An 11.95 mm ground rod slides through a 12 mm bearing at up to 500 mm/s, and this ring must keep the air of a small cylinder from escaping along it. It sits in an internal groove 16 mm in diameter and 2.8 mm wide, with up to 1.0 MPa (1.5 MPa at proof) always from the same side, in greased service at up to 45 °C. The cylinder must start at very low pressure, so drag should stay under 2 N; 20,000 are needed each year.

Pressure comes from one side only, so a U-ring suits: its lips face the air and are pressed harder as pressure rises. The free squeeze, and with it the drag at low pressure, can stay small. I give both lips 0.25 mm, so the ring measures 11.45 mm inside and 16.5 mm outside at the lips. The estimated lip force is 7 N, which at a friction of 0.2 drags 1.4 N; this is to be tested.

The material is nitrile, moulded, which suits grease and this temperature. The mould parts at the lip ends, and its core forms the hollow.

The ring is 2.5 mm wide, leaving 0.3 mm in the groove. Its lips are 0.75 mm thick at their ends, and a 0.9 mm web joins them. The heel runs from 12.1 to 15.9 mm in diameter, so it clears the rod and leaves the sealing to the lip.

The model, in CadQuery:

```python
"""Rod seal. U-ring; its lips, at z = 0, face the pressure."""

import cadquery as cq

ROD = 12
CUP_D = 16
CUP_W, CUP_WEB, CUP_LIP, CUP_HOLLOW, CUP_SQUEEZE = 2.5, 0.9, 0.75, 0.5, 0.25
ROD_D = ROD - 0.05


def half_section(*outline):
    """The outline to revolve about Z."""
    return cq.Workplane("XZ").polyline([(d / 2, z) for d, z in outline]).close()


inner, outer, middle = ROD_D - 2 * CUP_SQUEEZE, CUP_D + 2 * CUP_SQUEEZE, (ROD + CUP_D) / 2
seal = half_section((inner, 0), (inner + 2 * CUP_LIP, 0), (middle - CUP_HOLLOW, CUP_W - CUP_WEB),
                    (middle + CUP_HOLLOW, CUP_W - CUP_WEB), (outer - 2 * CUP_LIP, 0), (outer, 0),
                    (CUP_D - 0.1, CUP_W), (ROD + 0.1, CUP_W)).revolve(360, (0, 0, 0), (0, 1, 0))

result = seal
```
